At the free end of a boat winch's strap, this part catches the boat's bow eye, a ring of rod up to 12 mm thick. The strap is 48 mm wide and 1 mm thick; it is gathered, passed through this part and sewn back on itself, so it must never be able to slip off or meet a sharp edge. The pull is 2.67 kN, and at 4.0 kN it may bend a little but must not open. It is handled with wet hands, knocks against painted hulls and hangs outdoors all year. 50,000 a year.

A permanent sewn loop needs a closed eye, so the eye's end runs into the shank with a 1 mm blend and leaves no gap for webbing to work through. Drop forging makes that in one piece. The whole S lies in one plane, so the dies part flat through an 8 mm round section.

The bowl is 27 mm wide inside, which takes the 12 mm rod easily, and the eye is 23 mm inside. The tip is rounded by 2.5 mm to spare hulls and hands.

The pull passes 19 mm from the back of the S. At 2.67 kN that is 51 Nm, about 1,000 MPa in bending before the curve's effect, so the material is 42CrMo4 at 46 HRC, with a yield near 1,300 MPa. At 4.0 kN it sees 76 Nm; opening it takes about 1,300 × 8³ / 6 = 110 Nm. It may keep a slight set. The finish is black paint.

The part in CadQuery (millimetres):

```python
"""Hook. From the tip round the bowl and the eye, which closes into the shank."""

from math import radians, sin, cos, tan
import cadquery as cq

HOOK_D = 8
HOOK_TIP_R = 2.5
HOOK_PATH = [(13, 17.5, 165), (9, 28, 56), (28, 15.5, -260)]  # straight, bend radius, bend angle
EYE_END_D, EYE_BLEND = 7.5, 1  # the eye's end is one with the shank

path = cq.Workplane("XY")
heading = 0
for straight, radius, angle in HOOK_PATH:
    chord = 2 * radius * sin(radians(abs(angle) / 2))
    chord_angle = radians(heading + angle / 2)
    path = path.polarLine(straight, heading).tangentArcPoint(
        (chord * cos(chord_angle), chord * sin(chord_angle)), relative=True
    )
    heading += angle
end, way = path.val().endPoint(), path.val().tangentAt(1)

hook = (
    cq.Workplane("YZ")
    .circle(HOOK_D / 2)
    .sweep(path.wire())
    .faces(cq.selectors.NearestToPointSelector((0, 0, 0)))
    .edges()
    .fillet(HOOK_TIP_R)
)

closing = radius * tan(radians(180 - abs(angle) / 2))
eye_end = cq.Solid.makeCone(HOOK_D / 2, EYE_END_D / 2, closing).moved(
    cq.Location(cq.Plane(end, (0, 0, 1), way))
)
hook = hook.union(cq.Workplane(obj=eye_end)).edges("%BSPLINE").fillet(EYE_BLEND)

result = hook
```
